The centre piece of a universal joint between an actuator and the platform of a vacuum stage.

- Two forks grip it at right angles. In each, the facing inner sides are 44 mm apart, equally about the joint's centre.
- Four hard steel studs, all alike, screw into it: M8x0.75, 7.5 mm long, with a 9 mm pilot 1.5 mm long and a collar 1.5 mm thick. A 1.5 mm washer fills the rest of the gap to the fork.
- The two stud axes must meet at the centre.
- Fork floors lie 34 mm and 25 mm from the centre; the forks swing up to 59° and 39°.
- Each stud carries 1.5 kN, rarely 5.25 kN, 26.8 mm from the centre.
- 10⁻⁹ mbar: no trapped air, no zinc, and threads that are screwed together dry must not seize.
- Yearly need: 60.

Dry steel threads in vacuum tend to seize in steel or aluminium, so I choose phosphor bronze, which has no zinc to evaporate. The piece is milled from a block. Each axis is drilled right through in one pass, but it is the 9 mm pilot bores that centre the studs, and these can only be cut from their own ends. All four are bored in one clamping on an indexing table, so opposite studs line up.

End faces 38 mm apart leave exactly 3 mm at each side for collar and washer. Each arm is 18 mm wide and 24 mm high, which leaves 4.5 mm beside the 9 mm pilot bore. Even without the radii at its root, the rare load would bend an arm by only 5250 × 17.8 / 1711 = 55 MPa while it acts along the arm's height. With the fork swung 59°, most of it acts across the 18 mm width, where the section modulus is 1274 mm³: 5250 × 17.8 × (cos 59° / 1711 + sin 59° / 1274) = 91 MPa, still well below what bronze bears.

A 14 mm hole runs through the middle. The stud holes are drilled on into it, so no air stays behind the studs, and 12 mm of wall remains for their threads. Radii of 5.5 mm join the arms.

The part in CadQuery (millimetres):

```python
"""Cross. Four trunnions on two axes that meet; their holes vent into the middle."""

import cadquery as cq

LEAD_IN = 0.4
WASHER_T = 1.5
COLLAR_T = 1.5
STUB_D = 8
STUB_L = 7.5
STUB_PITCH = 0.75
STUB_MOUTH_D = 9
STUB_MOUTH = 2
FORK_IN = 22
CROSS_W, CROSS_H, CROSS_R, CROSS_BORE = 18, 24, 5.5, 14
PIVOT_GAP = WASHER_T + COLLAR_T
CROSS_X = FORK_IN - PIVOT_GAP


def trunnion_hole(depth):
    """M8x0.75, bored at the mouth for the trunnion's pilot."""
    mouth_r = STUB_MOUTH_D / 2  # H7 with a lead-in
    stub_r = STUB_D / 2
    vent_r = (STUB_D - STUB_PITCH) / 2
    return (
        cq.Workplane("XY")
        .polyline(
            [
                (0, CROSS_X),
                (mouth_r + LEAD_IN, CROSS_X),
                (mouth_r, CROSS_X - LEAD_IN),
                (mouth_r, CROSS_X - STUB_MOUTH),
                (stub_r, CROSS_X - STUB_MOUTH),
                (stub_r, CROSS_X - depth),
                (vent_r, CROSS_X - depth),
                (vent_r, 0),
                (0, 0),
            ]
        )
        .close()
        .revolve(360, (0, 0), (0, 1))
    )


part = (
    cq.Workplane("XY")
    .box(2 * CROSS_X, CROSS_W, CROSS_H)
    .union(cq.Workplane("XY").box(CROSS_W, 2 * CROSS_X, CROSS_H))
    .edges("|Z")
    .edges(cq.selectors.BoxSelector((-CROSS_W, -CROSS_W, -CROSS_H), (CROSS_W, CROSS_W, CROSS_H)))
    .fillet(CROSS_R)
    .cut(cq.Workplane("XY").circle(CROSS_BORE / 2).extrude(CROSS_H, both=True))
)

hole = trunnion_hole(STUB_L + 3 * STUB_PITCH)
for turn in (0, 90, 180, 270):
    part = part.cut(hole.rotate((0, 0, 0), (0, 0, 1), turn))

result = part
```
